A 16 mm panel-mount stop button with a 30 mm head needs a stand on a bench robot's base, where it may be slapped with 100 N. Measured from the button's axis, the 2 mm acrylic base has two 3.4 mm holes 19 mm to the front and back and rests on four 6 mm rubber pads at the corners of a 42 mm square; the frame begins about 49 mm to one side. The button and its terminals reach 34 mm below the panel's top face, and two leads of 1.5 mm run off along the base toward the frame and may be tugged; three a year.

A slap has to reach the bench without bending the thin base. I make the housing 48 mm square with 3 mm walls, which stand right over the four pads. The load passes down the walls, through the sheet and into the rubber.

It is printed in PETG, upside down, so the 3 mm top lies on the print bed and the hollow needs no support. The top has a 16.2 mm hole for the button.

At 44 mm high, the housing leaves 10 mm under the terminals for the leads to turn.

Two 9 mm bosses, merged with the walls, take M3 threaded inserts over the base's holes, so it screws on from below. In the wall that faces the frame, a notch 3.2 mm wide and 1.4 mm high lets both leads out side by side. It is 0.1 mm lower than they are thick, which steadies them but can't be trusted against a tug: the print's height and the leads' thickness may each be off by as much. So I have a small cable tie pulled tight round both leads just inside the wall before the housing goes on the base, with some slack left up to the terminals. Its band is about 1 mm thick, which makes the tied leads at least 3.5 mm high. That is too big for the notch, so the tie takes the tug.

CAD program (FreeCAD, mm):

```python
"""Stop housing. Stands on the base over four rubber pads, so that a slap goes straight into the bench."""

import FreeCAD as App
import Part
from FreeCAD import Vector

INSERT_D, INSERT_L = 4, 4  # heat-set insert M3
SHEET = 3  # the housing's walls and top
STOP_HOLE = 16.2
STOP_LEAD_D = 1.5
POD_W = 48
POD_H = 44
POD_R = 6
POD_SCREWS = 38
POD_BOSS_D = 9
POD_NOTCH_Y = 13
LEAD_GRIP = 0.1  # only steadies the leads; a cable tie round them, inside the wall, takes a tug
POD_HOLES = [Vector(0, side * POD_SCREWS / 2, 0) for side in (-1, 1)]


def rounded_box(width, height, radius):
    box = Part.makeBox(width, width, height, Vector(-width / 2, -width / 2, 0))
    return box.makeFillet(radius, [e for e in box.Edges if e.BoundBox.ZLength > height / 2])


housing = rounded_box(POD_W, POD_H, POD_R)
housing = housing.makeChamfer(1, [e for e in housing.Edges if e.CenterOfMass.z > POD_H - 0.01])

cavity = rounded_box(POD_W - 2 * SHEET, POD_H - SHEET, POD_R - SHEET)
cavity = cavity.cut([Part.makeCylinder(POD_BOSS_D / 2, POD_H - SHEET, p) for p in POD_HOLES])
housing = housing.cut(cavity)

housing = housing.cut(Part.makeCylinder(STOP_HOLE / 2, POD_H + 2, Vector(0, 0, -1)))  # for a 16 mm panel button
housing = housing.cut([Part.makeCylinder(INSERT_D / 2, INSERT_L + 1.5, p) for p in POD_HOLES])

notch_w = 2 * (STOP_LEAD_D + LEAD_GRIP)
notch = Part.makeBox(2 * SHEET, notch_w, STOP_LEAD_D - LEAD_GRIP,
                     Vector(-POD_W / 2 - SHEET, POD_NOTCH_Y - notch_w / 2, 0))
housing = housing.cut(notch)

result = housing.removeSplitter()
Part.show(result)
```
